Between the two rotors of a dredging auger, a fixed shell houses their hydraulic motors, whose flanges measure 131 mm across. Lengths count from the shell's middle. Turned end rings are welded on, with shoulders at 134 each way and 149.4 spigots that enter 5. Two carrying plates, 8 thick, are welded to the outside at 62 each way; they hold only 100 degrees of it, from the top down the back. From 77 to 82 a rotor ring of 162 bore turns round the shell and needs at least 2.5 of clearance; a rubber face seal is stretched on just inside it. Four hose adapters, 18 in diameter, are screwed into the motors from outside, at 28 either way and 18 to either side of a radial line that points up and back, 35 degrees from vertical. A jammed rotor twists the shell with 200 N m and pushes with 1.5 kN sideways at 350 and 3.3 kN outward, 135 off the axis. The shell floods and must drain. 60 a year.

The spigots and the turning rings bracket the section: the bore must take 149.4, and the outside must stay below 157. Stainless 304 tube of 156 × 3 fits both, with a 150 bore and 3 mm of clearance under the rotor rings. It is sawn to 268, the distance between the shoulders.

As a beam, the shell has strength to spare. Beyond the carrying plate at 62 the two pushes bend the shell with 430 and 446 N m; even added, over a modulus of 54,000 mm³, they give 16 MPa. The weak spot is the wall at the plates' welds, since these hold only 100 degrees of it. With the plates 124 apart, the nearer one takes up to 1.5 × 412 / 124 + 446 / 124 = 8.6 kN, or 63 N on each millimetre of its 136 mm of weld. Taken as a radial pull, that bends the 3 mm wall to about 125 MPa, where 304 yields at 210, and the ends of the weld take more. How much more must be worked out on a shell model before the drum is made.

The four ways for the adapters are 20 in diameter, 1 mm of play all round. They are parallel rather than radial, because the motors' ports are, and lie on a flat pattern of 36 × 56. A fifth hole of 20 is the drain. It stands 145 degrees round from the ports' line, which puts it at the lowest point once the ports lean back by 35 degrees. All five are drilled in one jig, so their angles agree.

The part in build123d (millimetres):

```python
"""Drum. z is its axis, from the middle; +y is the ports' line, which leans back (toward -x) by 35 degrees from vertical once fitted."""

import math
from build123d import *

def sin(a): return math.sin(math.radians(a))


def cos(a): return math.cos(math.radians(a))


def grid(xs, ys): return [(x, y) for x in xs for y in ys]


def pair(v): return (-v, v)


PORT_BACK = 22
AUGER_MOTOR_L = 146
AUGER_PORT_X = 18
DRUM_Y = 160
PORT_ANGLE = 125
DRUM_TUBE_D = 156  # between its end rings the drum stands 3 clear of the rotors' rings
DRUM_WALL = 3
DRUM_RING_L = 26
DRUM_WAY = 20
DRUM_DRAIN = 360 - PORT_ANGLE
AUGER_MOTOR_Y = 152


def drill(plane, places, d, depth):
    """Flat-ended holes down from a plane."""
    with Locations(*[plane * Pos(*p) for p in places]):
        Cylinder(d / 2, depth, align=(Align.CENTER, Align.CENTER, Align.MAX), mode=Mode.SUBTRACT)


AUGER_PORT_Y = AUGER_MOTOR_Y - AUGER_MOTOR_L + PORT_BACK
DRUM_TOP, DRUM_PORTS = Plane((0, DRUM_TUBE_D / 2, 0), x_dir=(1, 0, 0), z_dir=(0, 1, 0)), grid(pair(AUGER_PORT_X), pair(AUGER_PORT_Y))


def radial(angle, r, z):
    return Plane((r * cos(angle), r * sin(angle), z), x_dir=(0, 0, 1), z_dir=(cos(angle), sin(angle), 0))


with BuildPart() as part:
    with BuildSketch():
        Circle(DRUM_TUBE_D / 2)
        Circle(DRUM_TUBE_D / 2 - DRUM_WALL, mode=Mode.SUBTRACT)
    extrude(amount=DRUM_Y - DRUM_RING_L, both=True)
    drill(DRUM_TOP, DRUM_PORTS, DRUM_WAY, DRUM_TUBE_D / 4)
    drill(radial(DRUM_DRAIN, DRUM_TUBE_D / 2, 0), [(0, 0)], DRUM_WAY, 2 * DRUM_WALL)

result = part.part
```
